Liquid spilt over a robot's mist unit runs down a narrow slot between the unit's housing and the cover round it, toward electronics below. Something must floor that slot, so that the liquid leaves at the front over a sill 3 mm above the steel plate on which the unit stands. All faces are centred on that plate, given as half width, half depth and distance along the diagonal: the plate's edge 179, 165 and 234.6 mm; the housing's rim from 177, 163 and 232.5 to 180, 166 and 235.5 mm, fixed 2 mm above the plate; the cover's inner face 180.8, 167.3 and 238.2 mm, but 237.8 mm at its front corners. The liquid is a dilute disinfectant. 1,000 a year.

The slot is under a millimetre wide at the sides, so its floor has to be soft and touch three neighbours at once. A flat frame of closed-cell EPDM foam does it: closed cells don't soak, and EPDM suits watery disinfectants.

The foam is 3 mm thick. The fixed rim presses it to 2 mm, a third of its height. At its full 3 mm it would be level with the sill, but the rim reaches 1 mm past the plate's edge and pushes the foam down there, by up to 1 mm. The groove that this leaves can keep 1.6 ml of liquid; all above that runs off over the sill.

The outer edge measures 181.5, 168 and 239.2 mm. It presses against the cover by 0.7 mm along the sides, by 1 mm at the rear corners and by 1.4 mm at the front corners, and overhangs the plate by 2.5 to 4.6 mm to get there. The inner edge, at 175.5, 162.5 and 231 mm, lies inside the rim all round, so the rim can't slip off.

The rear corners set the diagonal. A moulding as large as the cover strays by 0.9 mm over 400 mm, which is 0.5 mm at a corner 238 mm from the centre. An outer edge at 238.5 mm would press the rear corners by only 0.3 mm, which can turn into a gap of 0.2 mm over the electronics. At 239.2 mm, 0.5 mm of the press is left there.

A steel-rule die cuts the frame in one stroke from self-adhesive sheet, and the adhesive holds it on the plate while the housing is lowered.

The model, in FreeCAD:

```python
"""Waist gasket. Closed-cell EPDM foam, pressed from 3 to 2 under the housing and by 0.7 to 1.4 against the cover round it. It floors the slot between them, which drains over the sill at the front"""

import math
import FreeCAD as App
import Part
from FreeCAD import Vector

GUTTER = (181.5, 168, 239.2)
GUTTER_BORE = (175.5, 162.5, 231)
GUTTER_T = 3


def cut_corners(half, deep, diagonal):
    """The eight corners of a rectangle that is chamfered to that diagonal."""
    x, y = diagonal * math.sqrt(2) - deep, diagonal * math.sqrt(2) - half
    return [(half, y), (x, deep), (-x, deep), (-half, y), (-half, -y), (-x, -deep), (x, -deep), (half, -y)]


def prism(corners, height):
    points = [Vector(x, y, 0) for x, y in corners]
    return Part.Face(Part.makePolygon(points + points[:1])).extrude(Vector(0, 0, height))


gasket = prism(cut_corners(*GUTTER), GUTTER_T).cut(prism(cut_corners(*GUTTER_BORE), GUTTER_T))

result = gasket
Part.show(result)
```
